- In a vacuum line, leads air and stray drops of resist down into a small trap jar, so that the drops don't follow the air to the valve.
- Datum: the underside of the manifold that the jar screws into.
- The manifold has a socket 12 mm deep. In its roof, 6 mm from the jar's axis, is a hole 6 mm across and 3 deep, fed by a 4 mm channel. The valve's channel opens in the same roof, 21 mm away.
- The screwed-in jar's mouth, 29 mm inside, stands 8 mm above the datum. To empty it, the user unscrews it, lowers it by 8 mm and takes it away sideways.
- Photoresist, PGMEA and acetone; 85 kPa below atmosphere.
- 120 a year.

Drops should leave the air stream inside the jar, not on the socket's roof, where they could creep to the valve's channel. A plain tube 8 mm long does that: 3 mm sit in the hole and 5 hang down, so its end is 7 mm above the datum and 1 mm inside the jar's mouth.

Longer would be worse. A tube that reached below the manifold would catch the jar as it is taken away sideways, and would come closer to the liquid.

The bore is 4 mm, the same as the channel, so no ledge narrows the way for resist. The outside is 6.04 mm for a press fit in the 6 mm hole, which needs neither thread nor adhesive that solvent could attack. It is turned from 303 stainless bar, and all edges are bevelled by 0.3, which also starts the tube in its hole.

CAD program (OpenSCAD, mm):

```openscad
// Dip tube. Drips resist into the jar's mouth, away from the valve's port and above the liquid.
// z = 0 is its lower end, 7 mm above the manifold's underside. The upper 3 mm, which are pressed in, are knurled to 6.04 mm across; the knurl is drawn smooth.

$fn = 96;

FINE_EDGE = 0.3;
TUBE_PRESS = 0.04;
GALLERY_D = 4;
DIP_D = 6;
DIP_L = 8;

bore = GALLERY_D;
diameter = DIP_D + TUBE_PRESS;
length = DIP_L;

// Tube along +z, with both ends chamfered inside and out
module sleeve(diameter, bore, length, edge) {
    ro = diameter / 2;
    ri = bore / 2;
    rotate_extrude()
        polygon([
            [ri + edge, 0],
            [ro - edge, 0],
            [ro, edge],
            [ro, length - edge],
            [ro - edge, length],
            [ri + edge, length],
            [ri, length - edge],
            [ri, edge]
        ]);
}

sleeve(diameter, bore, length, FINE_EDGE);
```
